A toothed belt turns the input of a strain-wave reducer in a robot's wrist. I need the driven pulley, which also carries the input's outer bearing. Quantity: 1,500 a year.

Take the reducer's input face as zero, outward positive. That face is 23 mm across, with a centring bore of 8 mm, 5 mm deep, and three M3 threads on a 13 mm circle, 8 mm deep. A ball bearing, 20 × 32 × 7, sits from 0 to 7 mm; its inner ring must be clamped. The belt is HTD 3M, 9 mm wide, centred at 15 mm; the ratio needs 30 teeth. The motor's pulley has flanges that guide it. A cover lies at 23 mm.

The input runs at up to 6,350 rpm, reverses constantly, and takes 0.7 N m at peak. The belt room is dry and closed.

Constant reversing at 6,350 rpm asks for little inertia, so pulley and journal are one piece of 7075-T6. It is turned; the 30 grooves are then milled one by one, which needs no special hob. Hard anodising protects the teeth from the belt. The form cutter also rounds the grooves' edges to 0.3 mm, as sharp ones would cut into the roots of the belt's teeth.

From the inside out come an 8 mm spigot 3.2 mm long, a 20 mm journal for the bearing, a 23 mm shoulder, and the toothed rim from 10 to 20 mm. That leaves 3 mm to the cover. The inner ring is clamped between the 23 mm shoulder and the reducer's face. A 7 mm ring may be up to 0.12 mm narrower, so a journal 7 mm long would meet the reducer first and leave the ring loose. The journal therefore starts at 0.2 mm and is 6.8 mm long; even the narrowest ring, of 6.88 mm, stands out beyond it by 0.08 mm.

The rim is 27.9 mm across and 10 mm wide for the 9 mm belt. It has no flanges, as the motor's pulley guides the belt.

Three M3 screws pass lengthwise through the journal. Their heads are sunk 6 mm into the rim, clear of the cover. At 0.7 N m the belt pulls only 0.7 / 0.0143 m = 49 N.

CAD program (CadQuery, mm):

```python
"""Bend pulley. Z points outward, and the reducer's input face is at z = 53."""

import math
import cadquery as cq

LEAD = 0.3  # chamfer
FIT = 0.03  # play of the spigot, taken off its diameter
CLEAR = {3: 3.4, 4: 4.5, 5: 5.5, 6: 6.6, 8: 9, 10: 11, 16: 18}

PRONG_Y = 60
BELT_PITCH = 3
BELT_Y = 68
BELT_LAND = 0.38
GROOVE_W = 2
GROOVE_DEPTH = 1.3
GROOVE_EDGE = 0.3  # radius of the grooves' edges at the rim, which spares the belt
BEND_TEETH = 30
BEND_INPUT_PCD = 13
INPUT_BEARING = (20, 32, 7)
INPUT_Y = PRONG_Y - INPUT_BEARING[2]
JOURNAL_GAP = 0.2  # between journal and reducer, so that even a narrow inner ring is clamped

PULLEY_IN, PULLEY_OUT = BELT_Y - 5, BELT_Y + 5


def pulley_d(teeth):
    return round(teeth * BELT_PITCH / math.pi - 2 * BELT_LAND, 2)


def belt_grooves(teeth):
    r = pulley_d(teeth) / 2
    half, mouth = GROOVE_W / 2, GROOVE_W / 2 + GROOVE_EDGE
    top = r - 0.05  # the round rim lies 0.06 lower at the sides of the mouth
    floor, corner = r - GROOVE_DEPTH, half - 0.1
    groove = (
        cq.Workplane("XY", origin=(0, 0, PULLEY_IN))
        .moveTo(floor, 0)
        .lineTo(floor, half - corner)
        .tangentArcPoint((floor + corner, half), relative=False)
        .lineTo(top - GROOVE_EDGE, half)
        .tangentArcPoint((top, mouth), relative=False)
        .lineTo(r + 0.1, mouth)
        .lineTo(r + 0.1, 0)
        .mirrorX()
        .extrude(PULLEY_OUT - PULLEY_IN)
        .val()
    )
    return cq.Workplane("XY").polarArray(0, 0, 360, teeth).eachpoint(lambda loc: groove.moved(loc))


spigot_r = (8 - FIT) / 2
seat_r = INPUT_BEARING[0] / 2
collar_r = 23 / 2
rim_r = pulley_d(BEND_TEETH) / 2
journal_z = INPUT_Y + JOURNAL_GAP

pulley = (
    cq.Workplane("XZ")
    .polyline([
        (0, INPUT_Y - 3),
        (spigot_r - LEAD, INPUT_Y - 3),
        (spigot_r, INPUT_Y - 3 + LEAD),
        (spigot_r, journal_z),
        (seat_r - LEAD, journal_z),
        (seat_r, journal_z + LEAD),
        (seat_r, PRONG_Y),
        (collar_r - LEAD, PRONG_Y),
        (collar_r, PRONG_Y + LEAD),
        (collar_r, PULLEY_IN),
        (rim_r - LEAD, PULLEY_IN),
        (rim_r, PULLEY_IN + LEAD),
        (rim_r, PULLEY_OUT - LEAD),
        (rim_r - LEAD, PULLEY_OUT),
        (0, PULLEY_OUT),
    ])
    .close()
    .revolve(360, (0, 0, 0), (0, 1, 0))
    .cut(belt_grooves(BEND_TEETH))
)

# screw holes, with the screw heads sunk to INPUT_Y + 14
result = (
    pulley.faces(">Z")
    .workplane(origin=(0, 0, PULLEY_OUT))
    .polarArray(BEND_INPUT_PCD / 2, 0, 360, 3)
    .cboreHole(CLEAR[3], 6, PULLEY_OUT - (INPUT_Y + 14))
)
```
